- Holds up the plate that carries the controllers and amplifiers inside a driverless floor vehicle.
- Datum: the top of the vehicle's 10 mm steel floor plate, to which the part is fixed for good.
- The electrical plate, 2 mm sheet, has its underside 95 mm above the datum. Four of these parts stand under it on a 456 x 170 mm rectangle.
- The plate has 7 mm holes for M6 screws, which go in from above and reach 10 mm below it. It must come out for service.
- Load: about 10 kg of plate and units, so 25 N on each part. The vehicle brakes at 1.2 m/s².
- Dry indoor use.
- 400 a year.

The load is trivial: 25 N down and about 3 N sideways in braking. Height and a good thread decide the shape. I use 20 mm round bar in S235, which welds readily to the floor plate, faced on the lathe to 95 mm so that all four tops agree.

The diameter comes from the seat. Around the plate's 7 mm hole it leaves a ring 6.5 mm wide, so the thin sheet lies flat even when a weld has pulled the pillar a little off its place. It also leaves 7 mm of wall around the M6 thread.

The thread is 14 mm deep, 4 mm more than the screw reaches, and blind, so the weld at the foot stays clear of it.

The part in build123d (millimetres):

```python
"""Pillar. Its top, where the electrical plate lies, is z = 0; its foot, on the floor plate, is z = -95."""

from build123d import *

CLEARANCE = 25
BASE_T = 10
BASE_TOP = CLEARANCE + BASE_T
PLATE_Z = 130
PILLAR_D, PILLAR_THREAD = 20, 14
PITCH = {3: 0.5, 4: 0.7, 5: 0.8, 6: 1, 8: 1.25, 10: 1.5, 12: 1.75, 16: 2}
DOWN = (Align.CENTER, Align.CENTER, Align.MAX)
CUT = Mode.SUBTRACT


def spun(outline):
    """Half the section of a turned piece, in the XZ plane."""
    return Face(Wire.make_polygon([(d / 2, 0, z) for d, z in outline]))


def drilled_hole(d, depth):
    """A blind hole that runs down from z = 0, with the drill's point."""
    return Solid.revolve(spun([(0, 0), (d, 0), (d, -depth), (0, -depth - 0.3 * d)]), 360, Axis.Z)


def tap_drill(d, thread):
    """The core hole of a blind thread."""
    return drilled_hole(d - PITCH[d], thread + 2 * PITCH[d])


with BuildPart() as pillar:
    Cylinder(PILLAR_D / 2, PLATE_Z - BASE_TOP, align=DOWN)
    Cylinder(6 / 2, PILLAR_THREAD, align=DOWN, mode=CUT)
    add(tap_drill(6, PILLAR_THREAD), mode=CUT)

result = pillar.part
```
